Behind the frame of a 60 mm square servo motor, one housing holds brake, rear bearing and encoder. Heights run rearward from the frame joint; angles start at the lead side and run anticlockwise, seen from the rear. The frame offers a 57 mm register, 2.5 mm deep, and four M3 threads 26.5 and 16.7 mm from the centre lines, at 32, 122, 212 and 302°. The brake (52 mm, back at 31 mm) has a 25.97 x 2 mm pilot and M2.5 threads on a 44.5 mm circle at 100, 220 and 340°; it reacts 2.1 N m. The bearing (26 x 8 mm, 33 to 41 mm) takes 59 N across and 158 N along, and must stand 0.25 mm proud for a 40 mm clamping disc with M2.5 screws on a 34 mm circle. The encoder's 51.9 mm foot sits at 41 mm, with M2 screws on a 45 mm circle. Both sets stand at 60, 180 and 300°. A cap closes it at 42.5 mm with M3 screws mirroring the frame's; its lead boss is 26 mm wide and reaches 32.7 mm out at this joint, and 38.9 mm further back. Yearly: 30,000, IP65.

Two rooms back to back, with a bearing between them, make a natural die casting: each half of the die forms one. A380 is turned at both ends for the fits.

One 26 mm bore runs through the dividing wall. It takes the brake's pilot and the bearing, so brake and shaft share an axis. The boss round it ends at 40.75 mm, which leaves the bearing its 0.25 mm.

The wall is 3.5 mm thick. A cored well surrounds the bearing boss and leaves it 2.75 mm thick. Three ribs, 5.7 mm wide, cross the well at 60, 180 and 300°. They carry the blind threads for clamping disc and encoder at full depth.

The brake's room is turned to 52.6 mm at its deep end, 0.3 mm clear all round. The frame's screws pass through the whole length. On the lead side a ramped lug, 28 mm wide and 33.5 mm from the axis, closes the open underside of the cap's boss.

The part in FreeCAD (millimetres):

```python
"""Brake housing."""

import math
import FreeCAD as App
import Part
from FreeCAD import Vector

BODY = 60
RECESS_AT, RECESS_R, EDGE_R = 20, 5.5, 1.8  # corner recesses for the mounting screws
SCREW_OUT, SCREW_SIDE = 26.5, 16.7  # body and cap screws, one of each to a side
HOUSING_Z = 93
HOUSING_END_Z = 135.5
SPIGOT_D = 57
SPIGOT_H = 2
SPIGOT_BORE = 54
SLIP = 0.03
LEAD_IN = 0.3
CLEAR = {2: 2.4, 2.5: 2.9, 3: 3.4}
PITCH = {2: 0.4, 2.5: 0.45, 3: 0.5, 5: 0.8}
TAP_RUN = 3  # pitches of drilled hole under a blind thread
FLANGE_DRAFT = 1.5
CAST_R, CORE_DRAFT, RIB_DRAFT = 0.8, 2, 3
REAR_BEARING, REAR_BEARING_Z = (10, 26, 8), 126  # 6000, located both ways
REAR_BOSS_Z = REAR_BEARING_Z + REAR_BEARING[2]
HOUSING_L, HOUSING_DRAFT = HOUSING_END_Z - HOUSING_Z, 0.5
LUG_X, LUG_W, LUG_TOP, LUG_RAMP = 33.5, 28, 2.5, 7  # closes the cap's lead boss
WALL_Z, WALL_T, ROOM_D, ROOM_DRAFT = 124, 3.5, 52.6, 1.5
REAR_BOSS_D, WELL_D, BASE_SEAT_D, POST_RIB_W = 31.5, 51.4, 52, 5.7
POST_ANGLES, RETAINER_PCD, POST_PCD = (60, 180, 300), 34, 45
RETAINER_THREAD, POST_THREAD, CAP_THREAD = 6, 6, 7.5
RETAINER_DRAW = 0.25  # the rear bearing stands so far proud of its boss; screws at 0.3 N m dish the retainer over it like a disc spring
YOKE_PCD = 44.5
YOKE_ANGLES = (100, 220, 340)
BASE_RECESS_D = 40.8

ORIGIN, Z_AXIS = Vector(0, 0, 0), Vector(0, 0, 1)


def polar(r, angle):
    return r * math.cos(math.radians(angle)), r * math.sin(math.radians(angle))


def tan(angle):
    return math.tan(math.radians(angle))


def on_circle(diameter, angles):
    return [polar(diameter / 2, a) for a in angles]


def drilled(size, thread):
    """Depth of the drilled hole under a blind thread."""
    return thread + TAP_RUN * PITCH[size]


SIDES = [App.Rotation(Z_AXIS, 90 * k) for k in range(4)]
BODY_SCREWS = [side.multVec(Vector(SCREW_OUT, SCREW_SIDE, 0)) for side in SIDES]
CAP_SCREWS = [side.multVec(Vector(SCREW_OUT, -SCREW_SIDE, 0)) for side in SIDES]


def line(start, end):
    return Part.LineSegment(start, end).toShape()


def arc(center, r, start, end):
    """An arc about center, parallel to XY, between two angles."""
    points = [center + Vector(*polar(r, a), 0) for a in (start, (start + end) / 2, end)]
    return Part.Arc(*points).toShape()


def body_section(z, inset=0):
    """Outline of the body at z, moved inward by inset."""
    half, flat = BODY / 2 - inset, BODY / 2 - (BODY / 2 - RECESS_AT) - inset
    edge_r, recess_r = EDGE_R - inset, RECESS_R + inset
    side = [
        line(Vector(half, edge_r - flat, z), Vector(half, flat - edge_r, z)),
        arc(Vector(half - edge_r, flat - edge_r, z), edge_r, 0, 90),
        line(Vector(half - edge_r, flat, z), Vector(flat + recess_r, flat, z)),
        arc(Vector(flat + recess_r, flat + recess_r, z), recess_r, 270, 180),
        line(Vector(flat, flat + recess_r, z), Vector(flat, half - edge_r, z)),
        arc(Vector(flat - edge_r, half - edge_r, z), edge_r, 0, 90),
    ]
    return Part.Wire([e.rotated(ORIGIN, Z_AXIS, 90 * k) for k in range(4) for e in side])


def rounded_rectangle(length, width, r, z):
    x, y = length / 2, width / 2
    return Part.Wire([
        line(Vector(x, r - y, z), Vector(x, y - r, z)),
        arc(Vector(x - r, y - r, z), r, 0, 90),
        line(Vector(x - r, y, z), Vector(r - x, y, z)),
        arc(Vector(r - x, y - r, z), r, 90, 180),
        line(Vector(-x, y - r, z), Vector(-x, r - y, z)),
        arc(Vector(r - x, r - y, z), r, 180, 270),
        line(Vector(r - x, -y, z), Vector(x - r, -y, z)),
        arc(Vector(x - r, r - y, z), r, 270, 360),
    ])


def profile(points, y=0):
    """A face with this closed outline of (x, z) points."""
    corners = [Vector(x, y, z) for x, z in points]
    return Part.Face(Part.makePolygon(corners + corners[:1]))


def turned(points):
    """A closed outline of (radius, z) points, revolved about z."""
    return profile(points).revolve(ORIGIN, Z_AXIS, 360)


def tapped_hole(size, thread):
    """A blind tapped hole from z = 0 downward."""
    hole = drill_hole(size - PITCH[size], drilled(size, thread))
    return hole.fuse(Part.makeCylinder(size / 2, thread, Vector(0, 0, -thread))).removeSplitter()


def drill_hole(d, depth):
    """A drilled hole from z = 0 downward, with the drill's point."""
    return turned([(0, 0), (d / 2, 0), (d / 2, -depth), (0, -depth - d / 2 / tan(59))])


def cored_well(outline, ribs, rib_t, rib_top):
    """A ring-shaped room with the (radius, z) outline, its floor rounded, crossed by ribs at these angles."""
    (inner, _), *_, (outer, _) = outline
    floor = min(z for _, z in outline)
    # the seam of the ring lies inside the first rib
    well = turned(outline).rotated(ORIGIN, Z_AXIS, ribs[0])
    sections = []
    for z, grow in ((rib_top, 0), (floor, (rib_top - floor) * tan(RIB_DRAFT))):
        x1, x2, y = inner - 1 - grow, outer + 1 + grow, rib_t / 2 + grow
        sections.append(Part.makePolygon([Vector(x1, -y, z), Vector(x2, -y, z), Vector(x2, y, z), Vector(x1, y, z), Vector(x1, -y, z)]))
    rib = Part.makeLoft(sections, True, True)
    for a in ribs:
        well = well.cut(rib.rotated(ORIGIN, Z_AXIS, a))
    # all edges but those at the top
    return well.makeFillet(CAST_R, [e for e in well.Edges if e.CenterOfMass.z < rib_top - 0.01])


def lug(z_end):
    """The ramp on the brake housing's lead side."""
    ramp = profile([(BODY / 2 - 2, z_end - LUG_RAMP - 2), (LUG_X, z_end - LUG_TOP), (LUG_X, z_end), (BODY / 2 - 2, z_end)], -LUG_W)
    ramp = ramp.extrude(Vector(0, 2 * LUG_W, 0))
    depth = LUG_RAMP + 2
    inset = depth * tan(FLANGE_DRAFT)
    block = Part.makeLoft([
        rounded_rectangle(2 * LUG_X, LUG_W, EDGE_R, z_end),
        rounded_rectangle(2 * (LUG_X - inset), LUG_W - 2 * inset, EDGE_R - inset, z_end - depth),
    ], True, True)
    return ramp.common(block)


def brake_housing_body():
    """Origin on the face that meets the frame."""
    c, spigot, seat, lean = LEAD_IN, (SPIGOT_D - SLIP) / 2, REAR_BEARING[1] / 2, tan(CORE_DRAFT)
    wall, boss = WALL_Z - HOUSING_Z, REAR_BOSS_Z - HOUSING_Z
    well, recess = wall + WALL_T, boss - RETAINER_DRAW
    # full size at the far end and drafted away from there
    housing = Part.makeLoft([body_section(HOUSING_L), body_section(0, HOUSING_L * tan(HOUSING_DRAFT))], True, True)
    housing = housing.fuse(lug(HOUSING_L))
    housing = housing.fuse(turned([(0, -SPIGOT_H), (spigot - c, -SPIGOT_H), (spigot, c - SPIGOT_H), (spigot, 0), (0, 0)])).removeSplitter()
    # room for the brake
    corner = (SPIGOT_BORE / 2 - (wall + SPIGOT_H) * tan(ROOM_DRAFT), wall)
    housing = housing.cut(turned([(0, -SPIGOT_H), (SPIGOT_BORE / 2, -SPIGOT_H), corner, (0, wall)]))
    # cored well round the bearing boss, crossed by three ribs for the screws
    inner, outer, slope = REAR_BOSS_D / 2, WELL_D / 2, (boss - well) * lean
    housing = housing.cut(cored_well([(inner, boss), (inner + slope, well), (outer - slope, well), (outer, boss)], POST_ANGLES, POST_RIB_W, boss))
    # one bore for the brake's pilot and the rear bearing, the recess under the retainer, and the seat of the encoder base
    housing = housing.cut(turned([(0, wall), (seat + c, wall), (seat, wall + c), (seat, recess - c), (seat + c, recess), (BASE_RECESS_D / 2 - RETAINER_DRAW, recess),
                                  (BASE_RECESS_D / 2, boss), (BASE_SEAT_D / 2, boss), (BASE_SEAT_D / 2, HOUSING_L - c),
                                  (BASE_SEAT_D / 2 + c, HOUSING_L), (0, HOUSING_L)]))
    return housing.removeSplitter()


def through_hole(d, x, y):
    return Part.makeCylinder(d / 2, HOUSING_L + SPIGOT_H + 2, Vector(x, y, -SPIGOT_H - 1))


boss = REAR_BOSS_Z - HOUSING_Z
housing = brake_housing_body()
housing = housing.cut(Part.makeCylinder(ROOM_D / 2, WALL_Z - HOUSING_Z))  # its far end is turned to take the brake
holes = [through_hole(CLEAR[3], p.x, p.y) for p in BODY_SCREWS]
holes += [through_hole(CLEAR[2.5], x, y) for x, y in on_circle(YOKE_PCD, YOKE_ANGLES)]
holes += [tapped_hole(3, CAP_THREAD).translated(p + Vector(0, 0, HOUSING_L)) for p in CAP_SCREWS]
holes += [tapped_hole(2.5, RETAINER_THREAD).translated(Vector(x, y, boss - RETAINER_DRAW)) for x, y in on_circle(RETAINER_PCD, POST_ANGLES)]
holes += [tapped_hole(2, POST_THREAD).translated(Vector(x, y, boss)) for x, y in on_circle(POST_PCD, POST_ANGLES)]
for hole in holes:
    housing = housing.cut(hole)

result = housing.removeSplitter()
Part.show(result)
```
